- Input shaft of a small strain-wave reducer in a robot wrist: a belt pulley drives it, and it drives the wave generator.
- Datum: the reducer's input face, inward positive.
- Pulley: 8 mm bore, from −11 to −3.5 mm, held by an M3 set screw.
- Main bearing: 8 × 16 × 5, from −2.2 to 2.8 mm.
- Wave generator: 8 mm bore, M3 set screw. Its seat is the floor of a recess, 11.5 mm across and 1 mm deep, and must lie at 4.8 mm. Its hub ends at 12.8 mm.
- Tip bearing: 5 × 11 × 5, from 16 to 21 mm.
- Speed 5,000 rpm; torque 0.76 N m and belt pull 80 N at peak. The wave generator pushes along the shaft with up to 44 N, either way.
- 1,500 a year, greased inside.

Four parts sit on this shaft in fixed places, and thrust goes both ways. Shoulders place the bearings and the wave generator. Set screws place the pulley and hold the wave generator against an inward pull.

I turn it from 42CrMo4, 31.5 mm long. In the middle is a 10.4 mm collar from 2.8 to 4.8 mm. Its outer side bears on the main bearing's inner ring, and its inner side is the wave generator's seat. At 16 mm a 6.6 mm shoulder meets the tip bearing, which takes the thrust inward.

Diameters follow the fits: 8.005 mm under the main bearing and 5.005 mm at the tip for light presses, 7.98 mm where pulley and wave generator slide on. Both of these get a flat 0.5 mm deep, so the set screws can't raise a burr that blocks removal.

Stress doesn't decide the size: 80 N × 7 mm bends the 8 mm section with about 11 MPa.

CAD program (FreeCAD, mm):

```python
"""Bend shaft."""

import math
import FreeCAD as App
import Part
from FreeCAD import Vector

LEAD_IN = 0.5  # length of the ramp up to a press fit
CHAMFER = 0.3
FIT = 0.04  # play of a pilot, taken off the spigot
PRESS = 0.02  # press allowance; a quarter of it is added to the shaft's diameter under each bearing

CUP_Z = 16  # counts from the bend reducer's input face
BEND_PILOT = (45, 3)  # the recess in the bend reducer's input face
CUP_MOUTH = BEND_PILOT[1] + 0.3  # where the flexspline's open end lies
FLAT_DEPTH = 0.5
SHAFT_D = 8
TIP_BEARING = (5, 11, 5)
JOURNAL = SHAFT_D + PRESS / 4
HUB_SEAT = SHAFT_D - FIT / 2
BEND_SPIGOT_H = BEND_PILOT[1] - 0.2
WAVE_RECESS = 1
BEND_SHAFT_COLLAR = CUP_MOUTH + 0.5 + WAVE_RECESS
BEND_SHAFT_Z0 = -11
# (diameter, height it reaches) steps, from z0 up
BEND_SHAFT = [
    (HUB_SEAT, -3),
    (JOURNAL, BEND_SPIGOT_H),
    (10.4, BEND_SHAFT_COLLAR),
    (HUB_SEAT, 14),
    (6.6, CUP_Z),
    (TIP_BEARING[0] + PRESS / 4, CUP_Z + 4.5),
]
BEND_SHAFT_FLATS = [(-11, -3.5), (BEND_SHAFT_COLLAR + 0.5, 14)]


def contour(rows, z):
    """(radius, height) along the outside of a turning, upward, with its edges chamfered."""
    points = []
    for k, (d, top) in enumerate(rows):
        below = (d - rows[k - 1][0]) / 2 if k > 0 else math.inf
        above = (d - rows[k + 1][0]) / 2 if k < len(rows) - 1 else math.inf
        low, high = (min(CHAMFER, 0.6 * step, 0.3 * (top - z)) if step > 0.1 else 0 for step in (below, above))
        if low:
            points += [(d / 2 - low, z), (d / 2, z + low)]
        else:
            ramp = LEAD_IN if 0 < below <= 0.1 else 0  # from a sliding fit up to a press fit
            points.append((d / 2, z + ramp))
        if high:
            points += [(d / 2, top - high), (d / 2 - high, top)]
        else:
            points.append((d / 2, top))
        z = top
    return points


def turned(rows, z0):
    """Revolves a turning about the z axis."""
    profile = [(0, z0)] + contour(rows, z0) + [(0, rows[-1][1]), (0, z0)]
    wire = Part.makePolygon([Vector(r, 0, z) for r, z in profile])
    return Part.Face(wire).revolve(Vector(0, 0, 0), Vector(0, 0, 1), 360)


piece = turned(BEND_SHAFT, BEND_SHAFT_Z0)
flat_x = SHAFT_D / 2 - FLAT_DEPTH
for z0, z1 in BEND_SHAFT_FLATS:
    piece = piece.cut(Part.makeBox(SHAFT_D - flat_x, 2 * SHAFT_D, z1 - z0, Vector(flat_x, -SHAFT_D, z0)))

result = piece
Part.show(result)
```
